Each end of a servo motor's rotor needs a place where metal can be drilled away for balance to G2.5 at 3,500 rpm. The rotor weighs about 3.8 kg. The same part also keeps the magnets from creeping out endways.

Measured from the rotor's end face: the steel sleeve has a 46 mm bore, free for 44 mm inwards, and is 60 mm outside. Magnets lie on it up to 68 mm diameter, under a band to 68.8 mm. The shaft through the middle is 28.04 mm at one end and 27.9 mm at the other. The finished rotor slides endways into a 70 mm stator bore. Outwards, a 31 mm shaft shoulder stands 4 mm from that face at one end, and a circlip 4.1 mm from it at the other. The part must not short-circuit the magnets and has to stay tight up to about 110 °C. Two in a motor, 4,000 a year.

Steel here would lead flux round the magnets' ends, so the plate is aluminium, 6061-T6, turned from bar.

A spigot 5 mm long is pressed into the sleeve. It is 46.08 mm in a 46 mm bore, and since aluminium grows more than steel, heat tightens it. The bore of 28.1 mm clears both shaft sizes, so one part serves both ends and the sleeve alone centres it.

The disc is 68 mm across, level with the magnets. It covers their ends fully and still passes the 70 mm stator bore. It is 4 mm thick, which fills the space to the shaft's shoulder or the circlip and is enough for the drill: a 6 mm twist drill, sunk 3 mm to its tip at 29 mm radius, takes out 0.14 g, or 4.0 g mm, and leaves 1 mm of plate under the tip. G2.5 allows this rotor about 26 g mm, so a few holes make useful steps. Edges are chamfered by 0.5 mm to lead the plate in.

CAD program (build123d, mm):

```python
"""Balancing plate. z = 0 is its outer face and z points into the sleeve; the rotor's end face lies at z = 4."""

from build123d import *

LEAD_IN = 0.5
SLEEVE_BORE = 46
CORE_D = 28
DISC_D, DISC_T, DISC_SPIGOT_L, DISC_PLAY = 68, 4, 5, 0.1
DISC_FIT = 0.08  # the aluminium plates are pressed into the steel sleeve, where heat tightens them


def half_section(points, rounds=(), radius=0):
    """A profile to revolve about z, from (diameter, z) points; those numbered in rounds get the radius."""
    with BuildSketch(Plane.XZ) as section:
        Polygon(*[(d / 2, z) for d, z in points], align=None)
        if rounds:
            fillet([section.vertices().sort_by_distance((points[k][0] / 2, points[k][1], 0))[0] for k in rounds], radius)
    return section.sketch


DISC_SPIGOT_D, DISC_BORE = SLEEVE_BORE + DISC_FIT, CORE_D + DISC_PLAY

end = DISC_T + DISC_SPIGOT_L
with BuildPart() as plate:
    revolve(half_section([(DISC_BORE + 2 * LEAD_IN, 0), (DISC_D - 2 * LEAD_IN, 0), (DISC_D, LEAD_IN), (DISC_D, DISC_T),
                          (DISC_SPIGOT_D, DISC_T), (DISC_SPIGOT_D, end - LEAD_IN), (DISC_SPIGOT_D - 2 * LEAD_IN, end),
                          (DISC_BORE + 2 * LEAD_IN, end), (DISC_BORE, end - LEAD_IN), (DISC_BORE, LEAD_IN)]), Axis.Z)

result = plate.part
```
